- Twelve cables, in a bundle 49 mm across, rise through the middle of a robot's turning base joint. This part keeps them away from the gears and the grease.
- Heights run upward from the floor of a recess in the fixed base.
- Base: a 60 mm bore runs 15 mm down from the datum. The recess above it is 77 across and 5 deep.
- The reducer's fixed face covers the recess at 5 mm and has a 71 mm hole.
- From 17 to 91 mm, a sleeve with a 62 mm bore spins round the part at about 810 rpm.
- A lip seal for a 60 mm shaft touches it at 121 mm. The seal turns with the robot at up to 136°/s.
- At 130.5 mm a turning shoulder with a 54 mm hole closes the room.
- The part stands still. 300 are needed a year.

Two diameters are settled from outside: 60 mm for the seal, and more than 49 mm inside for the cables. A 52 mm bore leaves a 4 mm wall, and 1 mm of air to the spinning sleeve.

The lip seal needs a smooth, hard-wearing track, so the tube is C45 steel, turned from hollow bar. Turning alone does not give that track: it leaves the steel at about 200 HB, with a fine spiral that can pump grease past the lip. So from 116 to 125 mm the outside is induction-hardened to at least 45 HRC and then plunge-ground to 60 mm.

Its foot is 60.08 mm across and presses into the base. A 76 mm flange, 4.5 mm thick, sets its height. The flange is wider than the 71 mm hole in the reducer's face above it, so the tube cannot climb out even if the press fit loosens. Half a millimetre stays free between them, and the reducer seats on the base, not on the flange.

The top ends at 129 mm, 1.5 mm under the turning shoulder. Its outside tapers by 2 mm in radius over the last 4 mm, to lead the seal's lip on when the turret is lowered. A 60 mm shaft needs an end of 56 mm or less, and this one is 56 mm across. With a taper of only 1 mm in radius the end would be 58 mm, about as wide as the unstretched lip, which could catch on it and fold. The taper starts 4 mm above the lip's track line and leaves a 1 mm rim round the chamfered bore. Both mouths of the bore are chamfered for the cables.

CAD program (CadQuery, mm):

```python
"""J1 cable tube. Here z runs up from the robot's underside; the recess floor, from which the brief measures, is at z = 120."""

import cadquery as cq

RV_PILOT = 4  # the reducer's fixed face lies so far below the top of the base's deck
DECK_Z = (105, 129)
CABLE_TUBE, CABLE_TUBE_Z, CABLE_TUBE_FLANGE = (52, 60), (106, 249), (76, 5)


def spin(points):
    """Revolves a half section (radius, height) about the z axis."""
    return cq.Workplane("XZ").polyline(points).close().revolve(360, (0, 0), (0, 1))


J1_Z = DECK_Z[1] - RV_PILOT


def cable_tube_profiles():
    """Outside from the top and from the foot; mouth at the top and at the foot."""
    (bore, outside), (low, top), (flange, thick) = CABLE_TUBE, CABLE_TUBE_Z, CABLE_TUBE_FLANGE
    r, tight = outside / 2, outside / 2 + 0.04
    # The taper at the top leads the seal's lip on. The lip's track, from z = 236 to 245, is induction-hardened to at least 45 HRC, then plunge-ground to 60
    return ([(r - 2, top), (r, top - 4), (r, J1_Z - 0.5), (flange / 2, J1_Z - 0.5), (flange / 2, J1_Z - thick)],
        [(r - 1, low), (tight, low + 2), (tight, J1_Z - thick)], [(bore / 2 + 1, top), (bore / 2, top - 1)], [(bore / 2 + 1, low), (bore / 2, low + 1)])


upper, lower, upper_mouth, lower_mouth = cable_tube_profiles()
tube = spin(upper + lower[::-1] + lower_mouth + upper_mouth[::-1])

result = tube
```
